A liner closes the underside of our centrifuge's lid. Measure from the rotor's axis and the deck's top. With the lid shut its underside must lie 6 mm up, to press a switch plunger 120 mm left and 111 mm behind, 1 mm past its trip point. The lid offers bosses for 3.5 mm tapping screws at ±101 × ±106 mm and, round its window, a collar of 48 mm bore; all end 6.8 mm up. Its skirt leaves 276 mm across, 141.5 mm in front and 152 mm behind, bowed to 875 mm radius, with 8 mm corners. Two hinge arms 2.5 mm thick, already fitted, stand 104 mm to each side; they cross the liner 119 to 143 mm behind and spread to 113 and 148 mm below it. A rubber seal and a pad are glued beneath. There is no latch: weight keeps the lid shut, yet 15 N at its front must open it. Expect splashes and ethanol. 4,000 a year.

The switch is pressed only 1 mm past its trip point, so the liner must stay flat. It should also help to hold down a lid without a latch. Steel sheet does both. I laser-cut it from 0.8 mm DC01, which needs no press tool, and powder coat it against splashes and ethanol.

Its 77,000 mm² weigh about 480 g, or 4.7 N. A hand at the lid's front edge feels roughly half of that, well inside 15 N. The nearest screw is 20 mm from the plunger, so the sheet can hardly bend away from it.

The outline stays 0.6 mm inside the skirt. The 48 mm hole matches the collar, which leaves the window clear and shuts the lid's hollow off from the rotor's chamber. Outside the seal the hollow stays open at the hinge slots and the skirt.

The arms spread to 148 mm below the liner. A closed slot long enough to drop over them would leave about 3 mm of sheet at the rear. So the 5 mm slots run out through the rear edge, and the liner slides on from the front.

The model, in build123d:

```python
"""Liner. The z axis is the rotor's axis, and z = 0 is the liner's underside, 6 mm above the deck's top; y points to the rear."""

from build123d import *

HALF_W, REAR, FRONT, BOW_R, CORNER_R = 138, 152, 141.5, 875, 8
LID_WALL = 2.5
LID_OVER = 2.5
LINER_T = 0.8
LINER_HOLE = 48
LINER_GAP = 0.6
LINER_SCREWS = [(x, y) for x in (-101, 101) for y in (-106, 106)]
ARM_X = 104
ARM_T = 2.5
PIN_Y = 143


def plan(inset, front=FRONT, radius=BOW_R):
    """The room inside the lid's skirt seen from above, less a gap of inset."""
    with BuildSketch() as sketch:
        with Locations((0, radius - front)):
            Circle(radius - inset)
        with Locations((0, REAR - inset)):
            Rectangle(2 * (HALF_W - inset), 400, align=(Align.CENTER, Align.MAX), mode=Mode.INTERSECT)
        fillet(sketch.vertices(), max(CORNER_R - inset, 2))
    return sketch.sketch


with BuildPart() as liner:
    with BuildSketch():
        add(plan(LID_WALL - LID_OVER + LINER_GAP))
        Circle(LINER_HOLE / 2, mode=Mode.SUBTRACT)
        with Locations(LINER_SCREWS):
            Circle(2, mode=Mode.SUBTRACT)
        with Locations([(s * ARM_X, PIN_Y) for s in (-1, 1)]):
            SlotOverall(56, ARM_T + 2.5, rotation=90, mode=Mode.SUBTRACT)
    extrude(amount=LINER_T)

result = liner.part
```
